A bronze worm wheel drives the robot's front body through a tolerance ring that slips at 110 N m when the nose lands hard. This hub sits between ring and shaft.

Measure from the wheel's mid-plane, positive toward the gearbox cover. The wheel has a 40 mm bore and faces at ±13 mm. The ring is 20 mm wide, lies at ±10 mm and needs a 38 mm seat. The shaft measures 24.99 mm and carries an 8 x 7 x 28 mm round-ended key from −9.5 to 18.5, standing 3 mm proud.

A spacer butts against the hub at −10 mm and guides the wheel's far edge; the hub must guide the near one. While slipping, the wheel must neither drop off centre nor walk toward the cover, whose face is at 22.5 mm. The worm's threads come within 28 mm of the shaft's axis. It all runs in grease. Ten a year.

At slip, the key pushes with 110 N m / 12.5 mm = 8,800 N. Over its 20 mm straight length and 3 mm height that is 147 MPa, and the ring must also slip on the hub without scoring it. Both point to steel, so I turn it from pre-hardened 42CrMo4.

The ring's seat is 38 mm in diameter and 20 mm long. Next to it a 39.9 mm land, 3.1 mm wide, reaches into the wheel's bore and centres it when the ring gives way. A 46 mm flange then stands 0.1 mm off the wheel's face and stops it from walking. A 36 mm boss brings the length to 29 mm, enough to cover the whole key.

The keyway is broached right through and leaves 3.2 mm under the ring's seat over its middle, and 2.7 mm over its corners. Bore and seat are ground. The bore is 0.02 mm smaller than the shaft, so the hub presses on and stays put.

The model, in FreeCAD:

```python
"""Clutch hub. z = 0 is the end that meets the spacer, at -10 mm from the wheel's mid-plane; z points toward the gearbox cover."""

import FreeCAD as App
import Part
from FreeCAD import Vector

EDGE = 0.5  # lead-in chamfer on turned edges
SEAT = 0.01  # play of a shaft in its bearings and hubs, taken off the shaft
PRESS = 0.02
KEYS = {4: (4, 2.5, 1.8), 5: (5, 3, 2.3), 6: (6, 3.5, 2.8), 8: (7, 4, 3.3)}  # DIN 6885 by width: height, depth in shaft and hub
WORM_WHEEL_W, WORM_WHEEL_BORE = 26, 40
CLUTCH_W = 20
CLUTCH_SEAT = 38
CLUTCH_LAND, CLUTCH_FLANGE = (WORM_WHEEL_BORE - 0.1, (WORM_WHEEL_W - CLUTCH_W) / 2 + 0.1), (46, 2.4)
CLUTCH_HUB = dict(outside=[(CLUTCH_SEAT, CLUTCH_W), CLUTCH_LAND, CLUTCH_FLANGE, (36, 3.5)], inside=[(25 - SEAT - PRESS, 29)])


def length_of(profile):
    return sum(length for _, length in profile["outside"])


def stepped(steps, sign=1, edge=EDGE):
    """(radius, z) along a stepped shaft (sign 1) or bore (sign -1), with every proud corner chamfered."""
    points, z = [], 0
    for k, (d, length) in enumerate(steps):
        low, high = (not 0 <= n < len(steps) or sign * (d - steps[n][0]) > 3 * edge for n in (k - 1, k + 1))
        r, small = d / 2, d / 2 - sign * edge
        points += [(small, z), (r, z + edge)] if low else [(r, z)]
        z += length
        points += [(r, z - edge), (small, z)] if high else [(r, z)]
    return points


def half_section(outside, inside=(), edge=EDGE):
    skin = stepped(outside, 1, edge)
    core = stepped(inside, -1, edge) if inside else [(0, 0), (0, skin[-1][1])]
    points = [Vector(r, 0, z) for r, z in skin + core[::-1]]
    return Part.Face(Part.makePolygon(points + points[:1]))


def keyway(bore, width, start, length):
    """DIN 6885 keyway in a hub, toward +x."""
    return Part.makeBox(bore / 2 + KEYS[width][2], width, length, Vector(0, -width / 2, start))


hub = half_section(**CLUTCH_HUB).revolve(Vector(0, 0, 0), Vector(0, 0, 1), 360)
hub = hub.cut(keyway(25, 8, 0, length_of(CLUTCH_HUB)))

result = hub
Part.show(result)
```
